Cutting blades of 8 mm bore, clamped from the other side by a 16 mm disc, need a true, hard face on their spindle, and the operator needs something to hold while undoing the blade screw. From the blade's face inwards, the spindle is 8.005 mm across from 0.3 mm on, a fixed wall begins at 4.8 mm with a 10.8 mm opening, and a bearing's inner ring of 10.6 mm stands at 6.8 mm as the stop; the recess round the piece is 23.5 mm wide and open below, where a 3 mm pin or a slim spanner can enter. It carries up to 0.5 N m and 50 N from the blade in linty air, and 300 are needed yearly.

The blade's face takes wear at every change, so the ring is 420 stainless, turned and milled, hardened to about 50 HRC, then ground on bore and both ends. It is pressed on with 0.025 mm of interference.

The flange is 19 mm across, wider than the clamp disc, and leaves 2.25 mm to the recess at the sides and above. At 4.5 mm thick it stays 0.3 mm off the fixed wall. A hub of 10.4 mm passes through the opening with 0.2 mm of gap, or 0.14 mm at the opening's edge, where the hub's 0.5 mm root radius reaches in, and meets the bearing at 6.8 mm, which sets the blade's place.

There are two ways to hold it. Flats of 11 mm take a spanner, and they start 1.3 mm behind the face so that the blade keeps a full round seat. Two opposite 3 mm holes, 4.5 mm deep, take a pin from below and stop 1 mm short of the bore. Only 0.75 mm remains between hole and blade face, so the pin is for holding, not for hammering.

CAD program (build123d, mm):

```python
"""Fixing ring. The blade lies against its face z = 0. For a blade change a 3 mm pin in one of its holes holds it, or a slim 11 mm spanner, through the recess."""

import math
from build123d import *

EDGE = 0.3
SLIP = 0.02
LIP_X = 6
SHOULDER_D = 10.4
DUST_RING_T = 1
FRONT_BEARING_X = LIP_X + DUST_RING_T
BLADE_FACE_X = 0.2
BLADE_BORE = 8
RING_D = 19
RING_T = 4.5
RING_BORE, RING_L = BLADE_BORE - SLIP, FRONT_BEARING_X - BLADE_FACE_X  # 0.025 tight; its hub stops on the bearing's inner ring
RING_FLATS, RING_FACE_T, RING_ROOT_R, PIN_D, PIN_DEPTH = 11, 1.3, 0.5, 3, 4.5


def broken(corners):
    """Points (r, z) of a half section; a third number chamfers that corner."""
    points = []
    for before, corner, after in zip(corners[-1:] + corners[:-1], corners, corners[1:] + corners[:1]):
        here = corner[:2]
        if len(corner) == 2:
            points.append(here)
            continue
        for other in (before[:2], after[:2]):
            share = corner[2] / math.dist(here, other)
            points.append(tuple(a + (b - a) * share for a, b in zip(here, other)))
    return points


def half_section(corners):
    with BuildSketch(Plane.XZ) as section:
        Polygon(*broken(corners), align=None)
    return section.sketch


RING_SECTION = [(RING_BORE / 2, 0, EDGE), (RING_D / 2, 0, EDGE), (RING_D / 2, RING_T, EDGE), (SHOULDER_D / 2, RING_T), (SHOULDER_D / 2, RING_L, 0.2), (RING_BORE / 2, RING_L, EDGE)]

with BuildPart() as ring:
    revolve(half_section(RING_SECTION), Axis.Z)
    fillet(ring.edges().filter_by(GeomType.CIRCLE).filter_by_position(Axis.Z, RING_T, RING_T).sort_by(SortBy.RADIUS)[0], RING_ROOT_R)
    with BuildSketch(Plane.XZ):
        with Locations((RING_FLATS / 2, RING_FACE_T)):
            RectangleRounded(RING_D, RING_D, RING_ROOT_R, align=Align.MIN)
        mirror(about=Plane.YZ)
    extrude(amount=RING_D, both=True, mode=Mode.SUBTRACT)
    with Locations(*[Plane((0, way * RING_D / 2, RING_T / 2), z_dir=(0, way, 0)) for way in (-1, 1)]):
        Hole(PIN_D / 2, PIN_DEPTH)

result = ring.part
```
